A drone's 2.4 GHz receiver has two thin aerial wires that must stand out straight, away from the propellers. Each needs a stiff guide; that makes 4,000 a year.

- The wire is 0.8 mm thick and reaches 63 mm from the inner end of a rubber grommet in the receiver's case. It is threaded in by hand.
- The guide pushes into that grommet as far as its inner end. The soft bore is 2.2 mm wide and 6.8 mm deep.
- A soft cap with a 2.2 mm bore goes over the far end and adds 1.2 mm to the length.
- If the guide is bent over, the nearest propeller tip is about 69 mm from the grommet's inner end. The capped end must not reach it.
- It must not screen the radio signal, and it should spring back when knocked.

Metal would screen the aerial, so I use extruded nylon tube, which also springs back after a knock. Sawing it to length is the only operation.

The outside is 2.5 mm, so grommet and cap both stretch by 0.3 mm and grip it without glue. A 0.5 mm wall leaves a 1.5 mm bore, with 0.35 mm round the wire for threading.

The length is 65 mm. That covers the 63 mm wire with 2 mm to spare, and with its cap the tube ends at 66.2 mm, nearly 3 mm short of the propeller even when bent straight toward it.

The part in FreeCAD (millimetres):

```python
"""Antenna tube."""

import FreeCAD as App
import Part
from FreeCAD import Vector

AERIAL_D = 2.5
AERIAL_WALL = 0.5
AERIAL_L = 65
outside = AERIAL_D
bore = AERIAL_D - 2 * AERIAL_WALL
height = AERIAL_L

ring = Part.makeCylinder(outside / 2, height)
ring = ring.cut(Part.makeCylinder(bore / 2, height))

result = ring
Part.show(result)
```
